Open carrier for one pump, outside the tank frame of a spraying drone. 400 a year.

Datum: the face toward the frame; height from the underside.
- Bolts through two 22 mm frame legs, 132.4 mm apart: M6, at heights 24 and 68.
- Pump: 0.37 kg, 56 wide, 60 high and 110 long, fore and aft. Its four M4 threads point down, 32 and 72 mm out from the datum, 50 mm from the legs' middle toward the pump's head and 10 mm the other way.
- The suction hose, 12 mm, comes through from the frame side, 38 mm from the middle toward the pump's head, and 39 high. Another hose and a lead leave upward.
- It is the drone's widest point: at most 120 mm outward, so that the drone passes doors.
- It will be leaned on: 100 N down on the outer edge.
- Spray and rain must drain, and the motor needs air.

The pump weighs little, so the 100 N from a careless hand sets the strength. I cut a cross from 3 mm 5052, which bends without cracking, fold up its four walls and powder coat it. Nothing is welded: the corners stay open, and water runs out there.

The basket is 240 long, 104 wide and 90 mm high, which leaves room for hoses round the pump and stays inside the 120 mm.

Windows in the walls and floor save weight and let in air; their corners have a 6 mm radius. The frame side has only a middle window, which passes the suction hose and leaves a solid strip at each leg, where the M6 screws go.

Those strips are also the weakest section, at the lower screws' holes. With a 22 mm window outside each leg as well, the two would leave 42 mm of wall there, so 100 x 104 / 63 mm³ = 165 MPa, 86% of the sheet's yield of 193 MPa, and that only with the hand midway between the legs. Near an end of the outer edge the nearer strip takes nearly all the load. With 21 mm left it would yield at 58% of it; all of it would give 330 MPa. So the wall has no windows outside the legs: each strip is 62 mm wide, 55 mm at the hole, and carries the whole load alone at 100 x 104 / 82.5 mm³ = 126 MPa, 65% of yield. The floor is left whole under the pump's four screws.

The model, in CadQuery:

```python
"""Side cage. An open basket; x runs outward from the wall that is bolted to the frame's legs."""

import math
import cadquery as cq

ARMS = 8
ARM_ANGLES = [360 / ARMS * (k + 0.5) for k in range(ARMS)]
CLEAR = {3: 3.4, 4: 4.3, 5: 5.5, 6: 6.6}  # clearance holes
PIVOT_R = 168
FRAME_SCREW = 5
HOOP_Y = (PIVOT_R + FRAME_SCREW) * math.sin(math.radians(ARM_ANGLES[0]))
CAGE_L = 240
CAGE_W = 104
CAGE_H = 90
CAGE_T = 3
CAGE_SCREWS, CAGE_BAR, CAGE_WINDOW_R = (24, 68), 14, 6
PUMP_X = 52
PUMP_SCREWS = [(x, y) for x in (-20, 20) for y in (-50, 10)]


def discs(points, d, plane="XY"):
    return cq.Workplane(plane).pushPoints(points).circle(d / 2)


def strip(a, b, height, t, plane="XZ", origin=(0, 0, 0)):
    """The section of sheet t thick, bent to an inner radius of t, with its outer faces at a, b and 0."""
    bend = 2 * t
    return (
        cq.Workplane(plane, origin=origin)
        .moveTo(a, height)
        .lineTo(a, bend)
        .tangentArcPoint((a + bend, 0), relative=False)
        .lineTo(b - bend, 0)
        .tangentArcPoint((b, bend), relative=False)
        .lineTo(b, height)
        .lineTo(b - t, height)
        .lineTo(b - t, bend)
        .tangentArcPoint((b - bend, t), relative=False)
        .lineTo(a + bend, t)
        .tangentArcPoint((a + t, bend), relative=False)
        .lineTo(a + t, height)
        .close()
    )


def windows(spans, low, high, corner, plane, origin=(0, 0, 0)):
    sketch = cq.Workplane(plane, origin=origin)
    for a, b in spans:
        sketch = sketch.moveTo((a + b) / 2, (low + high) / 2).rect(b - a - 2 * corner, high - low - 2 * corner)
    return sketch.offset2D(corner)


CAGE_EDGE = 2 * CAGE_T  # where a bend ends
CAGE_INNER_WINDOWS = [(-52, 52)]  # the wall stays whole outside the legs, so that either strip carries a leaning hand alone
CAGE_OUTER_WINDOWS = [(-102, -44), (-32, 32), (44, 102)]
CAGE_FLOOR_WINDOWS = [(-102, -66), (26, 58), (70, 102)]
CAGE_END_WINDOWS = [(CAGE_BAR + CAGE_EDGE, CAGE_W - CAGE_BAR - CAGE_EDGE)]

end = CAGE_L / 2
cage = strip(0, CAGE_W, CAGE_H, CAGE_T).extrude(end - CAGE_EDGE, both=True)
ends = strip(-end, end, CAGE_H, CAGE_T, "YZ", (CAGE_W / 2, 0, 0)).extrude(CAGE_W / 2 - CAGE_EDGE, both=True)
cage = cage.union(ends)
cage = cage.edges(">Z").filter(lambda edge: edge.Length() < CAGE_EDGE).fillet(CAGE_WINDOW_R)
for spans, plane, origin in (
    (CAGE_INNER_WINDOWS, "YZ", (0, 0, 0)),
    (CAGE_OUTER_WINDOWS, "YZ", (CAGE_W, 0, 0)),
    (CAGE_END_WINDOWS, "XZ", (0, -end, 0)),
    (CAGE_END_WINDOWS, "XZ", (0, end, 0)),
):
    cage = cage.cut(windows(spans, CAGE_BAR, CAGE_H - CAGE_BAR, CAGE_WINDOW_R, plane, origin).extrude(CAGE_T, both=True))
cage = cage.cut(windows(CAGE_FLOOR_WINDOWS, *CAGE_END_WINDOWS[0], CAGE_WINDOW_R, "YX").extrude(CAGE_T, both=True))
cage = cage.cut(discs([(y, z) for y in (-HOOP_Y, HOOP_Y) for z in CAGE_SCREWS], CLEAR[6] + 0.4, "YZ").extrude(CAGE_T))
cage = cage.cut(discs([(PUMP_X + x, y) for x, y in PUMP_SCREWS], CLEAR[4]).extrude(CAGE_T))

result = cage
```
